A toy's gearbox is split into a left and a right half, which four ribbed spigots and two snap loops hold together. A strap across the top and another across the bottom link them fore and aft, which makes 200,000 a year. Taking the wheel shaft's axis as datum, y backward and z outward, one half offers a 1.9 mm ribbed pin at y −9.5 on a flat at z 12.1, and the other a like pin at y 16.9 on a flat at z 20.1; both are 2.4 mm long and stand on the middle plane, and a ramp climbs to the higher flat from y 9.9, z 17.9. A wall stands behind that flat at y 19.15, and inside the bottom strap lies the motor's tube, 8.1 mm across there, with its axis at y 9.6, z 11.46. A gear turns beside the strap, 5 mm from the middle plane, and the solar panel's bracket comes to rest on the top strap, where a child may press with 10 N.

Both pins stand on the middle plane, so a narrow bar along that plane links the halves fore and aft by the pins' shear. It can't keep them from parting sideways: for a gap of 1 mm it merely swings 2.2° on pins 26.4 mm apart, so the spigots and loops must hold the seam. At 4 mm wide it stays 3 mm clear of the gear.

The underside follows the two flats and the ramp between them, so the strap sits down at both ends. Before the ramp it passes the motor's tube by about 0.15 mm. The upper side slopes from z 15.6 to 23.3 and gives the bracket a solid stop.

It is moulded in ABS and parted on its middle plane, with one slide for the holes. They are plain 1.9 mm holes, because the ribs are on the pins. There are four, of which two take pins here.

The weakest section is at the free hole at y 12.6, where 2.1 mm of width and 3.2 mm of depth remain. With 10 N right there, the 26.4 mm span sees 10 × 22.1 × 4.3 / 26.4 = 36 N mm, and 36 / 3.6 = 10 MPa, well within ABS.

CAD program (CadQuery, mm):

```python
"""Strap."""

import cadquery as cq

DECK = (-11.5, -7.6, 10.5, 12.1)
STRAP_X = 2.0
STRAP_SEAT = 20.1
STRAP_HOLE_D = 1.9
STRAP_HOLES = (-12.5, -9.5, 12.6, 16.9)  # the second and the last take pins
STRAP_SIDE = ((-16, DECK[3]), (-3, DECK[3]), (0, 12.7), (9, 15.7), (9.6, 17.9), (15, STRAP_SEAT), (19, STRAP_SEAT), (19, 23.3, 0.4), (15.5, 23.3, 2), (-7.7, 15.6, 2), (-16, 15.6, 0.4))
LUG_TOP = 23.5


def outline(plane, *corners):
    """A polygon; a third number rounds that corner."""
    return plane.polyline([c[:2] for c in corners]).close()


strap = (
    cq.Workplane("YZ", origin=(-STRAP_X, 0, 0))
    .polyline([c[:2] for c in STRAP_SIDE])
    .close()
    .extrude(2 * STRAP_X)
)

# a third number rounds that corner
for c in STRAP_SIDE:
    if len(c) > 2:
        strap = strap.edges(cq.selectors.NearestToPointSelector((0, c[0], c[1]))).fillet(c[2])

holes = (
    cq.Workplane("XY", origin=(0, 0, DECK[2]))
    .pushPoints([(0, y) for y in STRAP_HOLES])
    .circle(STRAP_HOLE_D / 2)
    .extrude(LUG_TOP + 1 - DECK[2])
)

result = strap.cut(holes)
```
